- This part joins a robot's wheel to its drive axle.
- Datum: the outer face of a spacer ring on the axle, 25 mm in diameter. The part butts against it; distances run outward.
- Axle: 20 mm in diameter up to 29 mm, then an M12 end. A 6 × 6 × 20 mm key is centred at 14 mm.
- A nut presses a washer, 35 mm outside and 6 mm thick, on the part's outer end. The clamping force must pass through the part, not the axle's shoulder.
- Wheel: an aluminium web from 10 to 16 mm, with a 40 mm centre hole and six 6.6 mm holes on a 58 mm circle. Its M6 screws come from outside.
- Torque: 17 N m rated, 40 N m peak, in both directions.
- The wheel carries up to 420 N, with 132 N of side thrust at a radius of 131 mm.
- Indoors; 80 a year.

Torque enters through a small key and reverses constantly, and that decides the material. At 40 N m the key pushes with 40 / 0.010 = 4 kN. On 14 mm of straight flank, about 2.5 mm high, that is 114 MPa. C45 steel bears it; an aluminium bore would be hammered loose sooner.

The part is turned, then broached for the 6 mm keyway. A 75 mm flange, 10 mm thick, puts its face exactly where the web begins. Six M6 threads go through it, with 5.5 mm of metal outside each.

A boss just under 40 mm centres the wheel, so the screws only clamp. Their 10 mm heads clear the boss by 4 mm.

The boss runs on to 30 mm, 1 mm past the axle's shoulder, so the nut always clamps the hub. Blackening protects it without building up on the fits.

The model, in FreeCAD:

```python
"""Wheel hub."""

import math
import FreeCAD as App
import Part
from FreeCAD import Vector

PILOT_PLAY = 0.05
HUB_D, HUB_T, HUB_BOSS, HUB_L, HUB_BOLTS, HUB_BOLT_CIRCLE = 75, 10, 40, 30, 6, 58
AXLE_D = 20
WHEEL_KEY = (6, 2.8)  # DIN 6885 A: width, hub_depth


def spun(*points):
    """Revolves an outline of (radius, z) about z."""
    outline = [Vector(r, 0, z) for r, z in points]
    face = Part.Face(Part.makePolygon(outline + outline[:1]))
    return face.revolve(Vector(0, 0, 0), Vector(0, 0, 1), 360)


def circle_of(d, count, start=0):
    return [(d / 2 * math.cos(a), d / 2 * math.sin(a)) for a in (math.radians(start + 360 * k / count) for k in range(count))]


def holes(z, d, points, depth):
    """Holes from a level down into the piece."""
    return [Part.makeCylinder(d / 2, depth, Vector(x, y, z - depth)) for x, y in points]


def keyway(key, shaft_d, z0, z1):
    """An open keyway in a bore, on its +x side."""
    width, hub_depth = key
    return Part.makeBox(shaft_d / 2 + hub_depth, width, z1 - z0, Vector(0, -width / 2, z0))


boss = (HUB_BOSS - PILOT_PLAY) / 2
hub = spun((AXLE_D / 2 + 0.5, 0), (HUB_D / 2 - 0.5, 0), (HUB_D / 2, 0.5), (HUB_D / 2, HUB_T), (boss, HUB_T), (boss, HUB_L - 1), (boss - 1, HUB_L), (AXLE_D / 2, HUB_L), (AXLE_D / 2, 0.5))
hub = hub.cut(keyway(WHEEL_KEY, AXLE_D, 0, HUB_L))
hub = hub.cut(holes(HUB_T, 6, circle_of(HUB_BOLT_CIRCLE, HUB_BOLTS, 30), HUB_T))

result = hub.removeSplitter()
Part.show(result)
```
